- Connects a cylinder's piston rod to the lever that it works.
- Datum: the axis of the lever's pin; the rod comes in square to it.
- Pin: 20 mm, in a lined bush 23 mm outside and 20 mm long, which the eye must hold.
- Rod: 18 mm, ending in an M12 x 1.25 stud. Thread and relief are 16.5 mm long from the rod's shoulder.
- The lever is a fork 21 mm wide inside, and its floor lies 21 mm from the pin axis. The eye swings in it.
- Load: 21 kN, pulling and pushing.
- Submerged in sea water.
- Ten a year.

The rod's shoulder should sit as near the pin as it can, to keep the cylinder short. Bush radius and stud add up to 11.5 + 16.5 = 28 mm. An eye of just that length would leave no gap for tolerances: a stud 0.1 mm too long would press on the bush's 1.5 mm wall before the rod's shoulder seats. So the eye is 28.5 mm long, and the stud ends 0.5 mm short of the bush, which still leaves 0.1 mm if eye and stud are each 0.2 mm out. The rod's designer is asked to make the rod 0.5 mm shorter from piston to eye, so that the cylinder keeps its length from pin to pin. The thread is tapped right through into the bore, so there is no blind end to clean.

Width is 20 mm, the bush's own, which leaves half a millimetre each side in the fork. An outside radius of 17 mm clears the fork's floor by 4 mm and leaves 5.5 mm round the bush: 21,000 / (2 x 5.5 x 20) = 95 MPa.

Strain-hardened 316 bar takes that and the thread's load, and stands sea water. The eye is milled from a block in its side view, narrowing to 20 mm at the rod, then reamed for the bush and tapped in a jig that keeps the thread square to the bore.

CAD program (OpenSCAD, mm):

```openscad
// Small eye.

$fn = 96;

LEAD_IN = 0.5;
rod = 18;
bush = 23;
stud = 12;
eye_w = 20;
eye_r = 17;
eye_l = 28.5;  // eye_l keeps the rod's stud 0.5 off the bush
eps = 0.01;

// A bore up from z = 0, with a lead-in at its mouth.
module reamed(d, depth) {
    translate([0, 0, -eps])
        cylinder(d = d, h = depth + 2 * eps);
    translate([0, 0, -eps])
        cylinder(r1 = d / 2 + LEAD_IN + eps, r2 = d / 2, h = LEAD_IN + eps);
}

module eye_holes() {
    translate([0, eye_w / 2, 0])
        rotate([90, 0, 0])
            reamed(bush, eye_w);
    translate([0, 0, -eye_l - eps])
        cylinder(d = stud, h = eye_l - 4 + eps);
}

module eye_side(length) {
    hull() {
        circle(r = eye_r);
        polygon([[0, 0], [-rod / 2 - 1, -length], [rod / 2 + 1, -length]]);
    }
}

difference() {
    rotate([90, 0, 0])
        linear_extrude(height = eye_w, center = true)
            eye_side(eye_l);
    eye_holes();
}
```
